Background: a flooded thruster motor sits in a 40 mm hub. The front of the hub needs a smooth cover that also anchors the motor's cable.

Requirements, with heights from the hub's front face:

- Two 2.9 x 9.5 pan-head tapping screws, 15 mm either side of the axis, go into the hub.
- A cable 6.3 mm in diameter leaves sideways over the hub's rim, at right angles to the line of the screws. The cover must grip its jacket.
- Where the cable enters, a resin block stands 8 high, out to radius 17.5 and bevelled to 16 at the top.
- The shaft's end stands 1.5 high.
- Water flows over the cover toward the propeller, and also fills it, so there is no pressure difference. Three of the vehicle's six thrusters stand nose up; the others lie on their sides, one with the cable on top and two with a screw on top.
- Fresh and salt water to 100 m.
- 1,200 a year.

Water enters the cover from the hub, so depth does not load it and a thin shell will do. It is moulded in polycarbonate with a 2 mm wall.

For water to fill the cover, its air must get out. Where a thruster stands nose up, a closed tip would keep some 12 ml of air, which would lift it by 12 g at the surface, but only by about 1 g at 100 m. So the tip has a 3 mm hole along the axis. In a cover that lies on its side that hole is only halfway up and alone could leave up to 6 ml above it, so the rim also has two notches, 3 mm wide and 3 mm high, 45 degrees either side of the cable. At least one of them then lies near the top, and all but some 0.5 ml gets out.

The outside starts flush with the 40 mm hub and closes in one arc of 28 mm radius to the edge of the tip's hole, 25.3 mm ahead. That guides water smoothly to the propeller and leaves room over the resin.

Each screw sits at the bottom of a 6 mm well, on a 3 mm floor, so 6.5 mm of its 9.5 mm length grips the hub. The wells open out through the side of the cone, and their outer lips end in a flat land, not a feather edge.

A notch in the rim takes the cable. It is 5.8 mm high for a 6.3 mm jacket, so tightening the two screws squeezes the jacket by 0.5 mm against the hub and keeps a tug off the joints inside.

CAD program (CadQuery, mm):

```python
"""Nose cone. The hub's front face lies at z = 20, and the tip points to +z."""

import math
import cadquery as cq

DRAFT = 0.6
HUB_R = 20
BASE_FRONT_Z = 20
NOSE_TIP_Z, NOSE_ARC_R, CONE_WALL, CONE_TIP_R = 45.5, 28, 2, 0.8
NOSE_SCREW_Y, NOSE_SEAT_Z, NOSE_WELL_D = 15, 23, 6
ST29_CLEAR = 3.2
NOSE_LIP_Z = 25.5  # the wells' outer lips end in a land instead of a feather edge
NOSE_VENT = 3  # diameter of the tip's hole, and width and height of the rim's two air notches
CABLE_GRIP_D = 5.8  # the nose cone's screws squeeze the jacket against the hub's rim
CABLE_Z = BASE_FRONT_Z + CABLE_GRIP_D / 2


def mirrored(points):
    """A closed outline from its right half."""
    return [*points, *[(-x, y) for x, y in reversed(points)]]


def lean(height, angle=DRAFT):
    """How far a drafted wall leans over its height."""
    return abs(height) * math.tan(math.radians(angle))


def drafted_block(x0, x1, width, widest_z, *end_zs, angle=DRAFT):
    """A block from x0 to x1 whose sides lean in from widest_z toward each end; a negative angle leans them out."""
    levels = [(z, lean(z - widest_z, angle)) for z in sorted((widest_z, *end_zs))]
    side = [(x1 - inset, z) for z, inset in levels] + [(x0 + inset, z) for z, inset in reversed(levels)]
    end = mirrored([(width / 2 - inset, z) for z, inset in levels])
    return (
        cq.Workplane("XZ")
        .polyline(side)
        .close()
        .extrude(width, both=True)
        .intersect(
            cq.Workplane("YZ", origin=(x0 - width, 0, 0))
            .polyline(end)
            .close()
            .extrude(x1 - x0 + 2 * width)
        )
    )


def ogive(rim_r, rim_z, tip_z, arc_r):
    """A solid cone: one arc from its rim to a blunted tip."""
    return (
        cq.Workplane("XZ")
        .moveTo(CONE_TIP_R, tip_z)
        .lineTo(0, tip_z)
        .lineTo(0, rim_z)
        .lineTo(rim_r, rim_z)
        .radiusArc((CONE_TIP_R, tip_z), -arc_r)
        .close()
        .revolve(360, (0, 0, 0), (0, 1, 0))
    )


def well_cones(z, radius):
    """The screws' wells from z upward, widening toward the tip."""
    return (
        cq.Workplane("XY", origin=(0, 0, z))
        .pushPoints(wells)
        .circle(radius)
        .extrude(NOSE_TIP_Z - front, taper=-1)
    )


front, wells = BASE_FRONT_Z, [(0, -NOSE_SCREW_Y), (0, NOSE_SCREW_Y)]
hollow = ogive(HUB_R - CONE_WALL, front, NOSE_TIP_Z - CONE_WALL, NOSE_ARC_R - CONE_WALL).cut(
    well_cones(front, NOSE_WELL_D / 2 + 1.5)
)
cone = ogive(HUB_R, front, NOSE_TIP_Z, NOSE_ARC_R).cut(hollow).cut(well_cones(NOSE_SEAT_Z, NOSE_WELL_D / 2))

well_mouth = drafted_block(NOSE_SCREW_Y, HUB_R + 1, NOSE_WELL_D - 0.4, NOSE_LIP_Z, NOSE_TIP_Z, angle=-1)
for turn in (90, 270):
    cone = cone.cut(well_mouth.rotate((0, 0, 0), (0, 0, 1), turn))
cone = cone.cut(cq.Workplane("XY").pushPoints(wells).circle(ST29_CLEAR / 2).extrude(NOSE_TIP_Z))

# the cable's notch in the rim
cone = cone.cut(
    cq.Workplane("YZ", origin=(HUB_R - 5, 0, CABLE_Z))
    .moveTo(CABLE_GRIP_D / 2 + 0.4, front - CABLE_Z - 0.5)
    .lineTo(CABLE_GRIP_D / 2, 0)
    .threePointArc((0, CABLE_GRIP_D / 2), (-CABLE_GRIP_D / 2, 0))
    .lineTo(-CABLE_GRIP_D / 2 - 0.4, front - CABLE_Z - 0.5)
    .close()
    .extrude(10)
)

# air leaves through the tip when the nose is up, and through a notch in the rim when the cover lies on its side
cone = cone.cut(cq.Workplane("XY").circle(NOSE_VENT / 2).extrude(NOSE_TIP_Z + 1))
air_notch = drafted_block(HUB_R - 5, HUB_R + 1, NOSE_VENT, front - 1, front + NOSE_VENT)
for turn in (-45, 45):
    cone = cone.cut(air_notch.rotate((0, 0, 0), (0, 0, 1), turn))

result = cone
```
